- Upper case of a toy remote, 200,000 a year. Datum: its middle, z from the table, y away from the pilot.
- Bottom case: seam at z 13, 156 x 77 mm in plan. Its cell box rises to z 13.6 in the middle.
- Board: top at z 12.5, 4 mm holes at (±42, -22) and (±42, 24), where 2.2 mm screws come from below.
- Sticks: domes of 14 mm radius about (±55, 0, 19).
- Keys, flanges up to z 22.7: 8 mm round at (±23.5, -4), (±27.5, 8.5), (23, -19.5), (33.5, -19.5); 14 x 7.5 mm at (-29.5, -18). Lamp: 3 mm at (-29.5, 18.8).
- Triggers: 22 x 7.5 mm, far wall, x ±58, turned 3°.
- Phone flap: 23.2 mm wide between its lugs and 32.4 mm beyond them, on 2 mm pins at y 31, z 26.1, opening 150°. Its 17 mm wide ledge swings through the face. The loaded flap bears with 25 N, 3.8 mm from the pins.

One ABS moulding with 1 mm walls frames the sticks and keys and carries the phone flap. Its face lies at z 23 to 24, which leaves 0.3 mm over the key flanges so that no key is held down.

Four bosses run from the face to the board. Each ends in a spigot that enters the board's hole and locates it, and the screws that close the case also clamp the board. Two more posts stop 0.2 mm above the cell box and prop the face when someone leans on it.

The trigger openings are notches that start at the seam, so they draw with the mould. Only the flap's hinge needs side action, one plain pin through the lugs from each side.

The flap's 25 N lands on a sloping ridge along the far edge. A thin face would flex there, so four ribs beneath tie ridge and lugs into the far wall. A solid ridge would be up to 3.1 mm thick, three times the wall, so it would sink and slow the moulding. It is therefore cored from below, in all three gaps between the four ribs, to a skin of about 1 mm, and the ribs run up into it. The flap bears on this skin 1.1 mm from the ridge's back wall. Even if the middle gap, 24 mm wide, took all 25 N, they would bend the skin with 25 x 1.1 / 24 = 1.15 N mm per mm, or 7 MPa; ABS yields at about 40. Raised rings surround the stick holes, which clear the domes by just under 0.4 mm.

CAD program (build123d, mm):

```python
"""Remote top."""

from math import acos, cos, dist, radians, sin, tan
from build123d import *

ADD, CUT = Mode.ADD, Mode.SUBTRACT
THIN = 1.0
DRAFT = 1.0
PIN_DRAFT = 0.6
PLAY = 0.2
STOUT_PILOT = 1.75
STOUT_BOSS = 5.0
LED = 3.0
REMOTE_WALL = 1.0
REMOTE_SEAM = 13
REMOTE_TOP = 24
REMOTE = [(-76, -35.6, 5), (0, -39.3, 900), (76, -35.6, 5), (79, 0, 280), (76, 36.3, 6), (0, 40.3, 900), (-76, 36.3, 6), (-79, 0, 280)]
REMOTE_CEILING = REMOTE_TOP - REMOTE_WALL
STICKS = [(-55, 0), (55, 0)]
DOME = 14
BEZEL = 20
TILT_KEYS, LONG_KEYS, REMOTE_LAMP = [(23, -19.5), (33.5, -19.5)], [(-29.5, -18)], (-29.5, 18.8)
ROUND_KEYS = [(s * x, y) for s in (-1, 1) for x, y in ((23.5, -4), (27.5, 8.5))] + TILT_KEYS
ROUND_KEY = 8
LONG_KEY = (14, 7.5)
TRIGGER = (22, 7.5)
TRIGGER_AT = (58, 37.25)
TRIGGER_TURN = 3
HOLDER_HALF = 16.2
HOLDER_TOP = 28.2
LEDGE_Y = 25.3
LEDGE_LIP = 14.4
LIP = 1.2
LIP_HALF = 8.5
FLAP_Y = 31
FLAP_SWING = 150
FLAP_PIN = 2
KNUCKLE = 11.6
FLAP_Z = (REMOTE_TOP + HOLDER_TOP) / 2
BARREL = (HOLDER_TOP - REMOTE_TOP) / 2
RADIO_BOARD = (138, 60, 1.0)
RADIO_BOARD_Z = 11.5
RADIO_BOARD_TOP, RADIO_BOARD_Y = RADIO_BOARD_Z + RADIO_BOARD[2], 2.5
REMOTE_SCREWS = [(x, y) for x in (-42, 42) for y in (-22, 24)]
BOARD_SPIGOT = 3.7  # on each boss of the top; they locate the board
BOX_HALF = 16.6
BOX_ROOF = 12.6


def rect(width, length, x=0, y=0, r=0):
    return [(x + a * width / 2, y + b * length / 2, r) for a, b in ((-1, -1), (1, -1), (1, 1), (-1, 1))]


def between(x0, x1, y0, y1, r=0):
    return rect(abs(x1 - x0), abs(y1 - y0), (x0 + x1) / 2, (y0 + y1) / 2, r)


def polar(radius, angle, x=0, y=0):
    return x + radius * cos(radians(angle)), y + radius * sin(radians(angle))


def turned(points, angle, x=0, y=0, hand=1):
    """Points turned about the origin and moved; hand -1 mirrors them first."""
    c, s = cos(radians(angle)), sin(radians(angle))
    return [(x + p[0] * c - hand * p[1] * s, y + p[0] * s + hand * p[1] * c, *p[2:]) for p in points][::hand]


def neighbours(points):
    return zip(points[-1:] + points[:-1], points, points[1:] + points[:1])


def inset(points, by):
    """An anticlockwise outline of (x, y) or (x, y, corner radius), moved inward."""
    moved = []
    for a, b, c in neighbours(points):
        u, v = (Vector(b[:2]) - Vector(a[:2])).normalized(), (Vector(c[:2]) - Vector(b[:2])).normalized()
        shift = Vector(-u.Y - v.Y, u.X + v.X) * (by / (1 + u.dot(v)))
        radius = max(b[2] - by * (1 if u.cross(v).Z > 0 else -1), 0.2) if len(b) > 2 and b[2] else 0
        moved.append((b[0] + shift.X, b[1] + shift.Y, radius))
    return moved


def outline(points, z=0, by=0):
    """The face inside an outline with rounded corners, at height z."""
    corners = []
    for a, b, c in neighbours(inset(points, by)):
        at = Vector(b[0], b[1], z)
        u, v = (Vector(a[0], a[1], z) - at).normalized(), (Vector(c[0], c[1], z) - at).normalized()
        half = acos(u.dot(v)) / 2
        corners.append([at + u * (b[2] / tan(half)), at + (u + v).normalized() * (b[2] / sin(half) - b[2]), at + v * (b[2] / tan(half))] if b[2] else [at])
    edges = []
    for corner, following in zip(corners, corners[1:] + corners[:1]):
        edges += [Edge.make_three_point_arc(*corner)] if len(corner) > 1 else []
        edges.append(Edge.make_line(corner[-1], following[0]))
    return Face(Wire(edges))


def lean(height, draft=DRAFT):
    return abs(height) * tan(radians(draft))


def pad(points, z0, z1, mode=ADD, draft=DRAFT, by=0):
    """An outline extruded from z0 to z1; it narrows toward z1 by the draft."""
    if draft:
        loft([outline(points, z0, by), outline(points, z1, by + lean(z1 - z0, draft))], ruled=True, mode=mode)
    else:
        extrude(outline(points, z0, by), z1 - z0, dir=(0, 0, 1), mode=mode)


def stack(points, levels, mode=ADD):
    """An outline lofted through levels of (height, inset)."""
    loft([outline(points, z, by) for z, by in levels], ruled=True, mode=mode)


def post(spots, diameter, z0, z1, mode=ADD, draft=PIN_DRAFT):
    """Round bosses or holes from z0 to z1; they have the diameter at z1 and widen toward z0 by the draft."""
    radii = [diameter / 2 + lean(z1 - z0, draft), diameter / 2][::1 if z1 > z0 else -1]
    with Locations(*[(x, y, (z0 + z1) / 2) for x, y in spots]):
        if draft:
            Cone(*radii, abs(z1 - z0), mode=mode)
        else:
            Cylinder(diameter / 2, abs(z1 - z0), mode=mode)


def hole(spots, diameter, z0, z1):
    post(spots, diameter, z0, z1, CUT, 0)


def pilot(spots, diameter, mouth, floor):
    """Cored holes for thread-forming screws; they have the diameter at the mouth."""
    post(spots, diameter - 2 * lean(floor - mouth, PIN_DRAFT), mouth, floor, CUT)


def spun(profile, mode=ADD, plane=Plane.XY):
    """A profile of (radius, height) revolved about the plane's normal."""
    section = Face(Wire.make_polygon([plane.from_local_coords((r, 0, z)) for r, z in profile]))
    revolve(section, Axis(plane.origin, plane.z_dir), mode=mode)


def side_profile(points, x0, x1, mode=ADD):
    """An outline of (y, z) or (y, z, corner radius) extruded across, from x0 to x1."""
    extrude(Plane.YZ.offset(x0) * outline(points), x1 - x0, dir=(1, 0, 0), mode=mode)


def cross_pin(y, z, diameter, x0, x1, mode=ADD):
    """A round pin or hole along x."""
    with Locations(((x0 + x1) / 2, y, z)):
        Cylinder(diameter / 2, abs(x1 - x0), rotation=(0, 90, 0), mode=mode)


def remote_body(way, by=0):
    """The case above (1) or below (-1) its seam; with by, the room inside."""
    with BuildPart() as body:
        if way > 0:
            stack(REMOTE, [(REMOTE_SEAM, by), (REMOTE_TOP - 2.2 - by * 0.4, by + 0.2), (REMOTE_TOP - by, 2 + by * 0.5)])
        else:
            stack(REMOTE, [(REMOTE_SEAM, by), (4 + by * 0.4, by + 0.3), (by, 3 + by * 0.5)])
    return body.part


def at_trigger(points, side):
    return turned(points, -side * TRIGGER_TURN, side * TRIGGER_AT[0], TRIGGER_AT[1])


def trigger_notches(mode=CUT):
    for side in (-1, 1):
        pad(at_trigger(rect(TRIGGER[0] + 0.7, 4.4, 0, -1), side), REMOTE_SEAM, REMOTE_SEAM + TRIGGER[1] + 0.3, mode)


def long_key(by=0, x=0, y=0):
    return rect(LONG_KEY[0] + 2 * by, LONG_KEY[1] + 2 * by, x, y, 2.5 + by)


def bezel_grooves(by=0, mode=CUT):
    for x, y in STICKS:
        spun([(DOME + 0.9 - by, REMOTE_CEILING), (BEZEL - 0.5 + by, REMOTE_CEILING), (BEZEL - 1.6 + by, REMOTE_TOP + by), (BEZEL - 2.2 - by, REMOTE_TOP + by)], mode, Plane((x, y, 0)))


def flap_stop(along):
    """A point of the plane on which the open flap's back lies, that far from the pin."""
    return polar(along, 180 - FLAP_SWING, *polar(BARREL, 90 - FLAP_SWING, FLAP_Y, FLAP_Z))


STOP_RIB = [(FLAP_Y - 26, REMOTE_CEILING + 0.2), (FLAP_Y - 12, REMOTE_CEILING - 2.8), (FLAP_Y + 7.2, REMOTE_CEILING - 2.8), (FLAP_Y + 7.1, REMOTE_CEILING - 1.4), (FLAP_Y + 5.2, REMOTE_CEILING + 0.2)]
RIDGE_GAPS = [(-KNUCKLE - 0.4, KNUCKLE + 0.4), (KNUCKLE + 1.6, HOLDER_HALF - 1.2), (1.2 - HOLDER_HALF, -KNUCKLE - 1.6)]  # between the ribs
LEDGE_FOOT = LEDGE_LIP - 1.5
LEDGE_BACK = LEDGE_Y + 2.2

with BuildPart() as top:
    add(remote_body(1))
    for x, y in STICKS:
        spun([(0, REMOTE_TOP), (BEZEL, REMOTE_TOP), (BEZEL - 1.1, REMOTE_TOP + 1.2), (BEZEL - 2.3, REMOTE_TOP + 1.2), (DOME + 1, REMOTE_TOP + 0.2), (0, REMOTE_TOP + 0.2)], plane=Plane((x, y, 0)))
    crest = flap_stop(5)
    side_profile([flap_stop(-1), (crest[0] + 1, REMOTE_TOP - 1.3), (crest[0] + 0.6, crest[1]), crest], -HOLDER_HALF, HOLDER_HALF)
    for side in (-1, 1):
        lug = [(FLAP_Y - BARREL, REMOTE_TOP - 0.2), (FLAP_Y + BARREL, REMOTE_TOP - 0.2), (FLAP_Y + BARREL, HOLDER_TOP, BARREL - 0.01), (FLAP_Y - BARREL, HOLDER_TOP, BARREL - 0.01)]
        side_profile(lug, side * (KNUCKLE + PLAY), side * HOLDER_HALF)
        cross_pin(FLAP_Y, FLAP_Z, FLAP_PIN + 0.1, side * KNUCKLE, side * HOLDER_HALF, CUT)
    add(remote_body(1, REMOTE_WALL), mode=CUT)
    bezel_grooves()
    for side in (-1, 1):  # ribs tie the lugs and the flap's stop into the far wall
        for x in (KNUCKLE + 1, HOLDER_HALF - 0.6):
            side_profile(STOP_RIB, side * (x - 0.55), side * (x + 0.55))
    for x0, x1 in RIDGE_GAPS:  # the flap's stop is cored from below, to a skin as thick as the wall
        loft([outline(between(x0, x1, FLAP_Y + 0.9, FLAP_Y + 5.3), REMOTE_CEILING),
              outline(between(x0 + 0.05, x1 - 0.05, FLAP_Y + 4.8, FLAP_Y + 5.1), REMOTE_CEILING + 2.3)], ruled=True, mode=CUT)
    post(REMOTE_SCREWS, STOUT_BOSS, REMOTE_CEILING, RADIO_BOARD_TOP)
    post(REMOTE_SCREWS, BOARD_SPIGOT - 0.2, RADIO_BOARD_TOP, RADIO_BOARD_Z + 0.05, draft=6)
    post([(side * BOX_HALF, RADIO_BOARD_Y) for side in (-1, 1)], 2.2, REMOTE_CEILING, BOX_ROOF + THIN + PLAY)  # they prop the face on the cell box
    pilot(REMOTE_SCREWS, STOUT_PILOT, RADIO_BOARD_Z, REMOTE_CEILING)
    trigger_notches()
    post(STICKS, 2 * DOME - 0.4, REMOTE_CEILING, REMOTE_TOP + 2, CUT, 0)
    hole(ROUND_KEYS, ROUND_KEY + 2 * PLAY, REMOTE_CEILING, REMOTE_TOP)
    hole([REMOTE_LAMP], LED + 2 * PLAY, REMOTE_CEILING, REMOTE_TOP)
    for x, y in LONG_KEYS:
        pad(long_key(PLAY, x, y), REMOTE_CEILING, REMOTE_TOP, CUT, 0)
    sweep_radius = dist((FLAP_Y, FLAP_Z), (LEDGE_Y - LIP, LEDGE_FOOT)) + 0.4
    pad(between(-LIP_HALF - 0.4, LIP_HALF + 0.4, FLAP_Y - sweep_radius, LEDGE_BACK + 0.3, 0.3), REMOTE_CEILING, REMOTE_TOP, CUT, 0)  # the ledge lies in here

result = top.part
```
